The moving head of a bench-top pouch sealer is a crossbeam with a hot jaw under it. This part covers the head's front and both ends. Heights are measured down from the beam's top, x from its middle.

- Beam: 298 mm long, 38 deep, 20 high, its upright corners chamfered 1 mm, with M5 threads in its front face at x = 0 and ±125, 12.5 down. A flat cover lies on its rear face.
- Jaw: up to 250 °C, 206 mm long, 41 to 65 down, its front 7 mm behind the beam's. Solid steel lies above it to 32 down, then an air gap. Let warm air out of that gap, but no 12 mm finger in.
- The seam is 66 down. Leave 8 mm above it for pouches between x = ±108.
- From x = ±108 outward the ends run inside fixed guards, whose inner faces lie 2.98 mm ahead of the beam and at x = ±154. Their tops are 49.5 down when shut and 59.5 when open. Overlap them by at least 10 mm.
- Outside below 65 °C with the jaw at 200 °C; wiped with alcohol.
- 300 a year.

The cover must hang low at its ends, to stay inside the fixed guards, and stop higher in the middle, where pouches pass. One laser-cut steel blank with two bends does both, and is powder coated.

The middle is 57 mm high, which leaves 9 mm above the seam. Outside x = ±110 it reaches 74 mm down, so 74 - 59.5 = 14.5 mm still overlaps with the head open.

Between beam and fixed guard there is 2.98 mm. Sheet of 1.52 mm leaves 1.46 mm to run in before paint; 3 mm sheet would rub. The ends are 300 mm apart inside, 1 mm clear of the beam at each side, and stop 1.5 mm short of the rear cover.

The face lies flat on the beam, which keeps 7 mm of air in front of the jaw. Whether that holds it below 65 °C is to be tested. Three slots on each side are 5.3 mm high, too narrow for a finger. The lowest pair opens onto the air gap; the others face steel. Three 5.5 mm holes take the M5 screws.

The part in CadQuery (millimetres):

```python
"""Front guard. Wraps the crossbeam's front and ends; the origin is the middle of the beam's top."""

import cadquery as cq

CLEAR = {3: 3.4, 4: 4.5, 5: 5.5, 6: 6.6, 8: 9, 10: 11}
BEAM_W = 38
GUARD_SCREW_XS = (-125, 0, 125)
GUARD_SCREW_DOWN = 12.5
GUARD_T, GUARD_R = 1.52, 1.5
GUARD_L, GUARD_H = 303, 57
SKIRT_H, SKIRT_X = 17, 110  # the ends stay inside the lower guards over the stroke
VENT, VENT_X, VENT_PITCH, VENT_DOWN = (36.5, 5.3), 72.5, 10.5, 28.5

front = -BEAM_W / 2 - GUARD_T
height = GUARD_H + SKIRT_H

inside = (
    cq.Workplane("XY", origin=(0, front + GUARD_T, -height))
    .box(GUARD_L - 2 * GUARD_T, BEAM_W - GUARD_T, height, centered=(True, False, False))
    .edges("|Z and <Y")
    .fillet(GUARD_R)
)
skirt = (
    cq.Workplane("XZ", origin=(0, front, -height))
    .rect(2 * SKIRT_X, 2 * SKIRT_H)
    .extrude(-GUARD_T)
    .edges("|Y")
    .fillet(GUARD_R)
)
vents = (
    cq.Workplane("XZ", origin=(0, front, -VENT_DOWN))
    .rarray(2 * VENT_X, VENT_PITCH, 2, 3)
    .slot2D(*VENT)
    .extrude(-GUARD_T)
)
screws = (
    cq.Workplane("XZ", origin=(0, front, 0))
    .pushPoints([(x, -GUARD_SCREW_DOWN) for x in GUARD_SCREW_XS])
    .circle(CLEAR[5] / 2)
    .extrude(-GUARD_T)
)

guard = (
    cq.Workplane("XY", origin=(0, front, -height))
    .box(GUARD_L, BEAM_W, height, centered=(True, False, False))
    .edges("|Z and <Y")
    .fillet(GUARD_R + GUARD_T)
    .cut(inside)
    .cut(skirt)
    .cut(vents)
    .cut(screws)
)

result = guard
```
